- Joins a horizontal socket tube, which carries half a wheelchair deck, to the inner side plate of a track frame.
- Datum: centre of the tube; x along the machine, z up.
- Tube: aluminium 6061, 20 mm wide, 30 mm high, corners of 3 mm radius. It passes through this part into a window in the side plate.
- Side plate: 5 mm thick, with 5.5 mm holes at (-18, -1), (18, -1) and (18, 10).
- The deck's underside lies at z = 15, and screw heads 9.5 mm across must stay below it. Beside this part the deck turns up, with an outer bend radius of 7 mm, into a wall that is straight from z = 22 upward. The wall's outer face lies in the plane of this part's face that looks away from the side plate.
- Load: 280 N of shear and 18 N m that pulls the lower edge off the plate.
- Salt water gets in. 800 a year.

The joint to the tube has to be permanent and stiff, so this is a weldable plate of the tube's own alloy, laser cut from 5 mm 6061. A TIG fillet runs all round the tube, and the pair is hard anodised after welding.

The window is 20.2 × 30.2 mm, which leaves 0.1 mm a side for fitting. The outline is 54 × 44 mm with 5 mm corners. Its height matters most: the flange pivots on its upper edge, 22 mm above the centre. The lower screws then have a 23 mm lever, and the worst one pulls with about 340 N.

That pull bends the plate over 8 mm between screw and tube. On a strip 20 mm wide it gives 340 × 8 / 83 = 33 MPa, which softened metal beside the weld can stand. Between screw head and tube, 3.2 mm remain for the weld.

The model, in FreeCAD:

```python
"""Socket flange."""

import FreeCAD as App
import Part
from FreeCAD import Vector

CLEAR = {3: 3.4, 4: 4.5, 5: 5.5, 6: 6.6, 8: 9, 10: 11, 12: 13}  # ISO 273 clearance holes
TUBE_R = 3
PLATE_T = 5
SOCKET_W = 20
SOCKET_H = 30
SOCKET_SCREWS, SOCKET_FLANGE = [(-18, -1), (18, -1), (18, 10)], (54, 44)


def rounded_block(w, h, r, t):
    """Block centred on the origin, t thick along Y, with its four Y edges rounded."""
    block = Part.makeBox(w, t, h, Vector(-w / 2, -t / 2, -h / 2))
    corners = [e for e in block.Edges if e.BoundBox.YLength > t / 2]
    return block.makeFillet(r, corners)


flange = rounded_block(*SOCKET_FLANGE, 5, PLATE_T)
cutters = [rounded_block(SOCKET_W + 0.2, SOCKET_H + 0.2, TUBE_R, 2 * PLATE_T)]
for x, z in SOCKET_SCREWS:
    cutters.append(Part.makeCylinder(CLEAR[5] / 2, 2 * PLATE_T, Vector(x, -PLATE_T, z), Vector(0, 1, 0)))

result = flange.cut(cutters)
Part.show(result)
```
